One shaft runs through a servo motor from the customer's coupling to the encoder. Measured rearward from the mounting face, it offers a plain 24 k6 end from -50 to 0 with an M8 centre thread; a 30 mm track for a lip seal at 3 to 10; seats for a 35 x 17 bearing at 14.5 and a 30 x 16 bearing at 219; a 40 mm seat for the rotor core at 43 to 153, with a 5 mm ring at each end and a 12 x 8 x 100 key; a 36 mm seat for a brake hub at 175 to 193 with a 10 x 8 x 22 key; and a 12.7 mm stub at 240 to 253 with an M5 thread for the encoder. It carries 1,700 N radially at -25, 350 N axially and 64 Nm at 1,500 rpm; the yearly need is 3,000.

Everything must slide on from one end or the other, so the diameters fall both ways from a 46 mm collar at 31.5 to 38. The collar stops the front bearing on one side and the first ring of the rotor on the other.

C45 turns well and can be induction hardened where the seal lip runs. The shaft is turned, its keyways are milled, and the seats are ground between centres. Reliefs 0.2 mm deep at the shoulders let the wheel run out.

The weakest loaded section is the relief at the coupling shoulder, 23.6 mm across. There 1,700 N x 25 mm gives 33 MPa in bending and 64 Nm gives 25 MPa in torsion. The bending reverses with every turn, so fatigue decides, not yield. With the relief's corner turned to a radius of 0.2 mm, notch factors of 3 in bending and 2 in torsion are on the safe side: 99 and 50 MPa, or 132 MPa together, against some 200 MPa that C45 bears in lasting reversal at this size and finish.

Circlip grooves of 33 and 28.6 mm hold the bearings' inner rings. Both keyways are 5 mm deep, leaving 3 mm of each key standing, and lie in one line.

The part in FreeCAD (millimetres):

```python
"""Shaft."""

from math import radians, tan
import FreeCAD as App
import Part
from FreeCAD import Vector

relief_w = 1.5
shaft_d, shaft_l, collar_d, k6 = 24, 50, 30, 0.01
centre_cone, centre_mouth, centre_mouth_l = 12.2, 8.4, 6
seal_w = 7
seal_at = 3
front_bore = 35
front_w = 17
front_at = 14.5
rear_bore = 30
rear_w = 16
rear_at = 219
front_clip_d, rear_clip_d, clip_t = 33, 28.6, 1.5  # DIN 471
stack_l = 110
stack_at = 43
core_bore = 40
ring_t = 5
shoulder_d = 46
key_w, key_h, key_depth, key_l = 12, 8, 5, 100  # DIN 6885
hub_bore = 36
hub_at = 175
hub_key_w = 10
hub_key_l = 22
stub_d, stub_cone, stub_at, shaft_end_at = 12.7, 6.5, 240, 253

origin, axis_z = Vector(0, 0, 0), Vector(0, 0, 1)


def lean(depth, angle):
    return depth * tan(radians(angle))


centre_tap, stub_tap = (6.8, 25, 19), (4.2, 16, 12.5)


def section(points):
    """A half section through (radius, z), to be revolved about Z."""
    corners = [Vector(r, 0, z) for r, z in points]
    return Part.Face(Part.makePolygon(corners + corners[:1]))


def band(inner_d, outer_d, z0, z1):
    return section([(inner_d / 2, z0), (outer_d / 2, z0), (outer_d / 2, z1), (inner_d / 2, z1)])


def drilled(d, depth, thread=0, thread_depth=0):
    """The room of a blind hole from z = 0 downward, with the drill's point and, if tapped, its thread."""
    mouth = [(thread / 2, 0), (thread / 2, -thread_depth), (d / 2, -thread_depth)] if thread else [(d / 2, 0)]
    profile = section([(0, 0), *mouth, (d / 2, -depth), (0, -depth - lean(d / 2, 20))])
    return profile.revolve(origin, axis_z, 360)


def tapped(thread, tap):
    return drilled(tap[0], tap[1], thread, tap[2])


def from_front(hole, z):
    return hole.rotated(origin, Vector(1, 0, 0), 180).translated(Vector(0, 0, z))


def slot(length, width, middle, y):
    """A round-ended slot along Z, facing +Y."""
    r = width / 2
    z0, z1 = middle - length / 2, middle + length / 2
    a, b = Vector(-r, y, z0 + r), Vector(r, y, z0 + r)
    c, d = Vector(r, y, z1 - r), Vector(-r, y, z1 - r)
    return Part.Face(Part.Wire([
        Part.Arc(a, Vector(0, y, z0), b).toShape(),
        Part.LineSegment(b, c).toShape(),
        Part.Arc(c, Vector(0, y, z1), d).toShape(),
        Part.LineSegment(d, a).toShape(),
    ]))


seat_at, core_at = seal_at + seal_w + 0.5, stack_at - ring_t


def shaft_points():
    """The outside from the drive end to the encoder end, as (radius, z); z = 0 is the mounting face, and +Z points to the rear."""
    steps = [(shaft_d + k6, -shaft_l, 0, 0.6), (collar_d, 0, seat_at, 0.4),
             (front_bore + k6, seat_at, front_at + front_w, 0.5), (shoulder_d, front_at + front_w, core_at, 0.5)]
    rising = [p for d, a, b, c in steps for p in ((d / 2 - c, a), (d / 2, a + c), (d / 2, b))][:-1]
    steps = [(shoulder_d, core_at, core_at, 0.3), (core_bore, core_at, hub_at, 0.5), (hub_bore, hub_at, rear_at, 0.5),
             (rear_bore + k6, rear_at, stub_at, 0.5), (stub_d - 0.02, stub_at, shaft_end_at, 0.5)]
    falling = [p for d, a, b, c in steps for p in ((d / 2, a), (d / 2, b - c), (d / 2 - c, b))][1:]
    return rising + falling


shaft_grooves = [(front_clip_d, front_at - clip_t - 0.1, front_at), (rear_clip_d, rear_at + rear_w, rear_at + rear_w + clip_t + 0.1)]
shaft_grooves += [(d - 0.4, z - relief_w, z) for d, z in ((shaft_d, 0), (collar_d, seat_at), (front_bore, front_at + front_w))]
shaft_grooves += [(d - 0.4, z, z + relief_w) for d, z in ((core_bore, core_at), (hub_bore, hub_at), (rear_bore, rear_at), (stub_d, stub_at))]
keyways = [(core_bore, stack_at + stack_l / 2, key_l, key_w), (hub_bore, hub_at + hub_key_l / 2 + 0.5, hub_key_l, hub_key_w)]

shaft = section([(0, -shaft_l), *shaft_points(), (0, shaft_end_at)]).revolve(origin, axis_z, 360)

front_cone = section([(0, -shaft_l), (centre_cone / 2, -shaft_l), (0, centre_cone / 2 / tan(radians(30)) - shaft_l)])
shaft = shaft.cut(front_cone.revolve(origin, axis_z, 360))
shaft = shaft.cut(from_front(drilled(centre_mouth, centre_mouth_l), -shaft_l))
shaft = shaft.cut(from_front(tapped(8, centre_tap), -shaft_l))

shaft = shaft.cut(tapped(5, stub_tap).translated(Vector(0, 0, shaft_end_at)))
rear_cone = section([(0, shaft_end_at), (stub_cone / 2, shaft_end_at), (0, shaft_end_at - stub_cone / 2 / tan(radians(30)))])
shaft = shaft.cut(rear_cone.revolve(origin, axis_z, 360))

for d, start, end in shaft_grooves:
    shaft = shaft.cut(band(d, shoulder_d, start, end).revolve(origin, axis_z, 360))
for d, middle, length, width in keyways:
    shaft = shaft.cut(slot(length, width, middle, d / 2 - key_depth).extrude(Vector(0, key_h, 0)))

result = shaft.removeSplitter()
Part.show(result)
```
